- Closes one end of a steel workbench and forms both legs there. The same piece must serve left and right, turned half round: 600 a year.
- Heights are from the ground, depths from the panel's middle, widths inward from its outer face.
- Worktop underside: 800 mm up.
- Feet: 3 mm plates, 30 x 30 mm, upper faces at 28 mm, centred 220 mm to front and rear and 15 mm in.
- Floor and cross rail each end in a tab 16 mm high and 1.2 mm thick, entering 30 mm in, 224.4 mm to the front, at heights of 186 and 638 mm.
- A back sheet laps the rear, 235 mm from the middle.
- Two slide carriers lie flat on the inner face, 160 mm to the front and 128 mm to the rear.
- One leg may take 227 kg on an uneven floor.
- Dry room; it is seen from outside.

One sheet does the work of a wall and two legs. It is 1.2 mm DC01 steel, laser cut, folded on a press brake, welded in and coated black.

At front and rear the sheet turns in by 30 mm and back along itself by 30 mm, making a three-sided post that lands on the foot plate. About 90 mm of section at 1.2 mm is 105 mm², so 227 kg gives some 21 MPa.

A 27 mm flange at the top seats the worktop, and a 20 mm flange stiffens the lower edge between the posts. Reliefs separate the top bend from the posts. The returned posts need a gooseneck punch.

Slots with 0.2 mm of play take the tabs of floor and rail and locate them for welding. They are cut in both posts, though only the front pair is used, so the panel fits either end.

CAD program (FreeCAD, mm):

```python
"""End panel. Its outer face lies on x = 0, the posts point to +x, and the ground is at z = 0."""

import FreeCAD as App
import Part
from FreeCAD import Vector

HEIGHT = 840
TOP_T = 40
T = 1.2  # body, fronts and door
FLANGE = 20  # usual flange
TAB = 16
TAB_PLAY = 0.2
FRONT_H = 131
GAP = 3
ROW = FRONT_H + GAP
POST, BODY_D = 30, 470
BODY_TOP = HEIGHT - TOP_T
FRONT_Y = -BODY_D / 2 + 10  # fronts and rails stand back from the posts
RAIL_H, FLOOR_H = 50, 44
RAIL_Z = BODY_TOP - GAP - ROW - RAIL_H  # underside of the cross rail
FLOOR_Z = RAIL_Z - GAP - 3 * ROW  # top of the floor
BETWEEN_POSTS = BODY_D - 2 * POST - 4  # length of the flanges that lie between two posts
FOOT_H = 25
PLATE_T = 3
LEG_Z = FOOT_H + PLATE_T  # lower end of the posts


def nearest_edge(shape, point):
    """Edge whose middle is nearest to the point."""
    return min(shape.Edges, key=lambda e: e.CenterOfMass.distanceToPoint(point))


def folded(width, height, length):
    """Folded angle along y: its outer faces lie on x = 0 and z = 0, and the metal lies inside them."""
    points = [(0, 0), (width, 0), (width, T), (T, T), (T, height), (0, height), (0, 0)]
    profile = Part.makePolygon([Vector(x, -length / 2, z) for x, z in points])
    angle = Part.Face(profile).extrude(Vector(0, length, 0))
    angle = angle.makeFillet(2 * T, [nearest_edge(angle, Vector(0, 0, 0))])
    return angle.makeFillet(T, [nearest_edge(angle, Vector(T, 0, T))])


def rounded_box(inset, radius):
    """Box around the end wall and posts, set in on its four sides, with rounded upright edges."""
    box = Part.makeBox(
        POST - 2 * inset, BODY_D - 2 * inset, post_h, Vector(inset, inset - half, LEG_Z)
    )
    return box.makeFillet(radius, [e for e in box.Edges if e.BoundBox.ZLength > post_h / 2])


half, relief = BODY_D / 2, 2.5 * T
post_h = BODY_TOP - LEG_Z

# end wall and posts: a folded tube, open between the lips of the posts
panel = rounded_box(0, 2 * T).cut(rounded_box(T, T))
opening = Part.makeBox(4 * T, BODY_D - 2 * POST, post_h, Vector(POST - 2 * T, POST - half, LEG_Z))
panel = panel.cut(opening)

# room for the top bend, and its reliefs
panel = panel.cut(
    Part.makeBox(2 * relief, BODY_D, 2 * relief, Vector(-relief, -half, BODY_TOP - relief))
)

top_flange = folded(POST - relief, post_h, 2 * (half - relief))
top_flange = top_flange.mirror(Vector(0, 0, 0), Vector(0, 0, 1)).translated(Vector(0, 0, BODY_TOP))
bottom_flange = folded(FLANGE, FLOOR_Z - FOOT_H, BETWEEN_POSTS).translated(Vector(0, 0, FOOT_H))
panel = panel.fuse(top_flange).fuse(bottom_flange).removeSplitter()

# for the tabs of floor and cross rail, in both posts
slot_w, slot_h = T + TAB_PLAY, TAB + TAB_PLAY
slots = [
    Part.makeBox(
        T, slot_w, slot_h, Vector(POST - T, s * (FRONT_Y + T / 2) - slot_w / 2, z - slot_h / 2)
    )
    for s in (-1, 1)
    for z in (FLOOR_Z - FLOOR_H / 2, RAIL_Z + RAIL_H / 2)
]
result = panel.cut(slots)
Part.show(result)
```
